- This pinion takes the torque of a servo motor into the first planetary stage of a tightening spindle.
- Datum: the shoulder of the motor shaft, forward positive. Ahead of it the shaft is 4.98 mm for 6 mm.
- It must mesh with three planets of 21 teeth, module 0.4, 20°, 7.8 mm off the axis, at 20.0 to 27.2 mm.
- A fixed 12 mm hole surrounds the shaft up to 3.5 mm. The shaft enters it from behind, with the pinion already pinned on.
- On assembly the toothed end enters through a washer with a 9 mm hole, which then stands at 18.7 to 19.7 mm.
- A rotating carrier face follows at 27.4 mm.
- Load: 0.8 Nm peak, both directions, up to 18,800 rpm, in grease.
- 1,000 a year.

A 7.8 mm centre distance with 21-tooth planets leaves 18 teeth, 8 mm over the tips. They pass the 9 mm washer hole. Each mesh carries 0.8 / 3 / 0.0036 = 74 N, so the 7 mm of tooth that meshes, from 20.0 to 27.0 mm, is ample.

The hub is 9 mm, with a 5 mm blind bore 6.5 mm deep. A 1.5 mm cross hole, 2.8 mm from its face, takes a pin through hub and shaft. The pin sees 0.8 / 0.005 = 160 N on each side. A key would cut deeply into a 5 mm shaft.

Between hub and teeth lies a 6 mm neck, 10 mm long, just under the 6.2 mm tooth root. The hob runs out there: a 50 mm hob needs about 8.2 mm before it touches the hub.

I choose 16MnCr5, turned, hobbed, case-hardened and ground, for hard flanks on a tough core.

The part in build123d (millimetres):

```python
"""Sun. z = 0 is the hub's face, 0.3 mm ahead of the motor shaft's shoulder; z points forward."""

import math
from build123d import *

def start(steps, index):
    """Where that step begins."""
    return sum(step[1] for step in steps[:index])


EDGE = 0.3  # lead-in chamfer
MODULE = 0.4
SUN_TEETH = 18
BACKLASH = 0.04
SUN_D = MODULE * (SUN_TEETH + 2)
SUN, SUN_BORE = [(9, 8.7), (6, 10), (SUN_D, 8)], [(5, 6.5), (0, 20.2)]  # hub, run-out of the hob, teeth
SUN_PIN = (1.5, 8)
SUN_PIN_AT = 2.8


def envelope(steps, inside=False):
    """The steps with their grooves filled."""
    ds, far, near = [step[0] for step in steps], (min if inside else max), (max if inside else min)
    return [(near(far(ds[:i + 1]), far(ds[i:])), *step[1:]) for i, step in enumerate(steps)]


def corners(steps, inside=False, edge=EDGE):
    """Radius and z along a stepped face without its grooves, chamfered where a corner stands out."""
    rows, way, points = envelope(steps, inside), (-1 if inside else 1), []
    for i, (d, size, *pitch) in enumerate(rows):
        for z, other, along in ((start(rows, i), i - 1, 1), (start(rows, i + 1), i + 1, -1)):
            rise = way * (d - rows[other][0]) / 2 if 0 <= other < len(rows) else math.inf
            c = min(0.6 if pitch and not inside else edge, rise) if d and rise > 0.1 else 0
            pair = [(d / 2 - way * c, z), (d / 2, z + along * c)][::along]
            points += [p for p in dict.fromkeys(pair) if rise and (not points or math.dist(p, points[-1]) > 1e-6)]
    return points


def grooves(steps, inside=False):
    """Start, width, floor diameter and rim diameter of each groove."""
    return [(start(steps, i), step[1], step[0], rim[0]) for i, (step, rim) in enumerate(zip(steps, envelope(steps, inside))) if step[0] != rim[0]]


def half_section(steps, inside=False, edge=EDGE):
    """What lies between the axis and a stepped face, to be revolved."""
    points = [p for p in corners(steps, inside, edge) if p[0]]
    with BuildSketch(Plane.XZ) as section:
        Polygon((0, points[0][1]), *points, (0, points[-1][1]), align=None)
        for z, width, floor, rim in grooves(steps, inside):
            with Locations((0 if inside else floor / 2, z)):
                Rectangle(floor / 2 if inside else rim, width, align=Align.MIN, mode=Mode.ADD if inside else Mode.SUBTRACT)
    return section.sketch


def bore_section(steps, edge=EDGE):
    return half_section(steps, True, edge)


def polar(radius, degrees):
    return radius * math.cos(math.radians(degrees)), radius * math.sin(math.radians(degrees))


def flanks(module, teeth, root, tip, thinner):
    """The two 20 degree involute flanks of each tooth, in order round the wheel; the first tooth lies on +x."""
    base, involute = module * teeth / 2 * math.cos(math.radians(20)), lambda a: math.tan(a) - a
    low = max(base, root)
    radii = [root] * (root < base) + [low + (tip - low) * k for k in (0, 0.2, 0.55, 1)]
    half = [math.degrees((math.pi / 2 - thinner / module) / teeth + involute(math.radians(20)) - involute(math.acos(min(base / r, 1)))) for r in radii]
    return [[polar(r, 360 * n / teeth + side * a) for r, a in zip(radii, half)][::-side] for n in range(teeth) for side in (-1, 1)]


def toothed(sides):
    """The face inside a round of flanks."""
    with BuildSketch() as wheel:
        with BuildLine():
            for side, following in zip(sides, sides[1:] + sides[:1]):
                rising = math.hypot(*side[0]) < math.hypot(*side[-1])
                curve = side[-4:] if rising else side[:4]
                ThreePointArc(curve[0], curve[2 if rising else 1], curve[3])
                if len(side) > 4:
                    Line(*(side[:2] if rising else side[-2:]))
                Line(side[-1], following[0])
        make_face()
    return wheel.sketch


def tooth_gaps(module, teeth, backlash, z=0):
    """What the hob takes off a blank."""
    pitch_r = module * teeth / 2
    with BuildSketch(Plane.XY.offset(z)) as gaps:
        Circle(pitch_r + 2 * module)
        add(toothed(flanks(module, teeth, pitch_r - 1.25 * module, pitch_r + 1.1 * module, backlash)), mode=Mode.SUBTRACT)
    return gaps.sketch


def radial(radius, z, degrees=0):
    """A plane square to a radius: its z points outward and its x along the axis."""
    return Plane(origin=(*polar(radius, degrees), z), x_dir=(0, 0, 1), z_dir=(*polar(1, degrees), 0))


with BuildPart() as sun:
    revolve(half_section(SUN, edge=MODULE / 2))
    revolve(bore_section(SUN_BORE), mode=Mode.SUBTRACT)
    extrude(tooth_gaps(MODULE, SUN_TEETH, BACKLASH, start(SUN, 2)), SUN[2][1], mode=Mode.SUBTRACT)
    with Locations(radial(0, SUN_PIN_AT)):
        Hole(SUN_PIN[0] / 2)

result = sun.part
```
